- Bearing housing for the upright shaft that turns a robot's sensor head. Number needed: 100 a year.
- Datum: underside of the 3 mm plate on which it stands, on the shaft's axis, z up.
- The plate has a reamed 26 mm hole for it and three M2.5 screws from below, on a 32 mm circle.
- The shaft runs in two 12 x 21 x 5 mm ball bearings. The lower one's face lies at z 0, the upper one's at z 48.
- A gear on the shaft, just under the plate, meshes with a pinion whose axis is fixed relative to the plate's hole.
- A rubber cover passes round it above the plate, through a 39.5 mm hole.
- Worst load: 43 N sideways at the head's centre, 172 mm above the datum.
- Slow turning, dry rooms.

The side load tips the shaft. With 43 mm between the bearings' middles, the upper one carries 43 x (172 - 2.5) / 43 = about 170 N, well within a bearing of this size.

I turn the housing from 6061 bar, 38 mm across, which passes the rubber cover with 0.75 mm all round. The two seats are bored to 20.99 mm for a light press, one in each chucking. A 19 mm bore between them leaves a 1 mm shoulder behind each outer ring.

A spigot of 25.96 mm fills the plate's hole through its full 3 mm. It, and not the screws, sets the gear's distance from the pinion.

At the plate's upper face the load makes 43 x 169 = 7.3 N m. If one screw held it against the far rim, 35 mm away, it would feel about 210 N, so M2.5 is ample. The threads run 8 mm into the aluminium. The outside is anodised black and the seats are masked.

CAD program (build123d, mm):

```python
"""Collar."""

import math
from build123d import *

WHEEL_BEARING = (4, 9, 4)
PAN_PLATE_T = 3
PILOT_PLAY = 0.04
PAN_BEARING = (12, 21, 5)  # 6801
COLLAR_D = 38
COLLAR_H = 48
COLLAR_SPIGOT = 26
COLLAR_BORE = 19
COLLAR_SCREW_R = 16
COLLAR_TAP_L = 8
TURN_BEARING = (4, 13, 5)
CLAW_BEARING = (3, 10, 4)


def polar(radius, angle, centre=(0, 0)):
    return (centre[0] + radius * math.cos(math.radians(angle)), centre[1] + radius * math.sin(math.radians(angle)))


def ring_of(radius, count, start=0):
    return [polar(radius, start + 360 * k / count) for k in range(count)]


COLLAR_SCREWS = ring_of(COLLAR_SCREW_R, 3, 60)
BEARING_PRESS = 0.01
WHEEL_SEAT, PAN_SEAT, TURN_SEAT, CLAW_SEAT = (round(bearing[1] - BEARING_PRESS, 2) for bearing in (WHEEL_BEARING, PAN_BEARING, TURN_BEARING, CLAW_BEARING))
COLLAR_PILOT_R = (COLLAR_SPIGOT - PILOT_PLAY) / 2
COLLAR_OUTSIDE = [(COLLAR_PILOT_R - 0.5, 0), (COLLAR_PILOT_R, 0.5), (COLLAR_PILOT_R, PAN_PLATE_T), (COLLAR_D / 2, PAN_PLATE_T), (COLLAR_D / 2, COLLAR_H - 0.5), (COLLAR_D / 2 - 0.5, COLLAR_H)]
COLLAR_SEAT = [(PAN_SEAT / 2 + 0.4, 0), (PAN_SEAT / 2, 0.4), (PAN_SEAT / 2, PAN_BEARING[2]), (COLLAR_BORE / 2, PAN_BEARING[2])]


def outline(*corners, mode=Mode.ADD):
    """A polygon; a third number rounds that corner."""
    with BuildSketch() as shape:
        Polygon(*[c[:2] for c in corners], align=None)
        for c in corners:
            if len(c) > 2:
                fillet(shape.vertices().sort_by_distance((c[0], c[1], 0))[0], c[2])
    add(shape.sketch, mode=mode)


def rounds(plane, d, places, start, end, mode=Mode.ADD):
    """Cylinders that stand on the plane from start to end."""
    with BuildSketch(plane.offset(start)) as section:
        with Locations(*places):
            Circle(d / 2)
    extrude(section.sketch, end - start, mode=mode)


def drill(plane, d, places, start=-200, end=200):
    rounds(plane, d, places, start, end, Mode.SUBTRACT)


def turned(*section, mode=Mode.ADD):
    with BuildSketch(Plane.XZ) as half:
        outline(*section)
    revolve(half.sketch, Axis.Z, mode=mode)


with BuildPart() as collar:
    turned(*COLLAR_OUTSIDE, *[(r, COLLAR_H - z) for r, z in COLLAR_SEAT], *COLLAR_SEAT[::-1])
    drill(Plane.XY, 2.5, COLLAR_SCREWS, PAN_PLATE_T, PAN_PLATE_T + COLLAR_TAP_L)

result = collar.part
```
